- Forms the four sides of a chiller's coolant bath, which must never leak. Coolant is water or water-glycol, from room temperature down to -15 °C.
- Stands on a stainless floor plate 1.5 mm thick, 133 × 285 mm with 23 mm corner radii, and is joined to it all round.
- Its top meets the underside of a stainless deck, 129.5 mm above the plate, and is joined to that all round too.
- Surrounds a cooling coil 101.5 mm wide and 245.5 mm long, centred on the plate.
- Must hold 3 L plus the coil's 0.22 L, with room for another 0.5 L that runs back from the hoses.
- A return fitting enters at the middle of the rear side, 26.5 mm above the plate. Its spigot is 17 mm in diameter.
- 400 baths a year.

Welded joints are the surest way to keep this bath tight, so the wall is 304 stainless like the plate and deck. It is one laser-cut strip, 1 mm thick, with four rolled corners and a single welded seam. The seam lies in the middle of the front, on flat metal and opposite the return hole.

Inside it measures 127 × 279 mm with 20 mm corner radii. Outside, that leaves a 2 mm ledge of floor plate all round for the weld. The coil keeps about 13 mm from the long sides and 17 mm from the ends.

The plan area is 0.0351 m², so 3.22 L stands 92 mm deep. The extra 0.5 L brings it to 106 mm, still 23 mm below the deck.

Such a depth of glycol mix presses with 0.0011 MPa at most. Even spread over the full height, it gives 6 × 0.0011 × 129.5² / 8 = 14 MPa in a 1 mm wall.

The return hole is 17.2 mm, for a close fit before welding.

The model, in OpenSCAD:

```openscad
// Bath wall, drawn where it stands in the chiller, with z = 0 on the ground and the front toward -y.
// The floor plate's top is at z = 428.5, and its middle at x = 0, y = 233.

$fn = 96;

HEIGHT = 559;
T = 1;
SHELF_Z = 407;
BATH_W = 127;
BATH_L = 279;
BATH_R = 20;
BATH_Y = 233;
BATH_FLOOR_T = 1.5;
FOAM = 20;
BATH_Z = SHELF_Z + FOAM;
BATH_TOP = HEIGHT - T;  // its rim is welded to the deck all round
BATH_REAR = BATH_Y + BATH_L / 2 + T;
RETURN_Z = 455;
BOSS_D = 19;

module rounded_rectangle(w, l, r) {
    offset(r = r)
        square([w - 2 * r, l - 2 * r], center = true);
}

// A round hole through the sheet, along z.
module pierce(d, reach = 3) {
    cylinder(d = d, h = 2 * reach, center = true);
}

// A band round the bath from z up to the deck, between two distances from its wetted wall.
module bath_band(inside, outside, z) {
    translate([0, BATH_Y, z])
        linear_extrude(height = BATH_TOP - z)
            difference() {
                rounded_rectangle(BATH_W + 2 * outside, BATH_L + 2 * outside, BATH_R + outside);
                rounded_rectangle(BATH_W + 2 * inside, BATH_L + 2 * inside, BATH_R + inside);
            }
}

difference() {
    bath_band(0, T, BATH_Z + BATH_FLOOR_T);

    // welded seam
    translate([-0.1 / 2, BATH_Y - BATH_L / 2 - 2 * T, BATH_Z])
        cube([0.1, 4 * T, HEIGHT - BATH_Z]);

    // return boss
    translate([0, BATH_REAR, RETURN_Z])
        rotate([90, 0, 0])
            pierce(BOSS_D - 1.8);
}
```
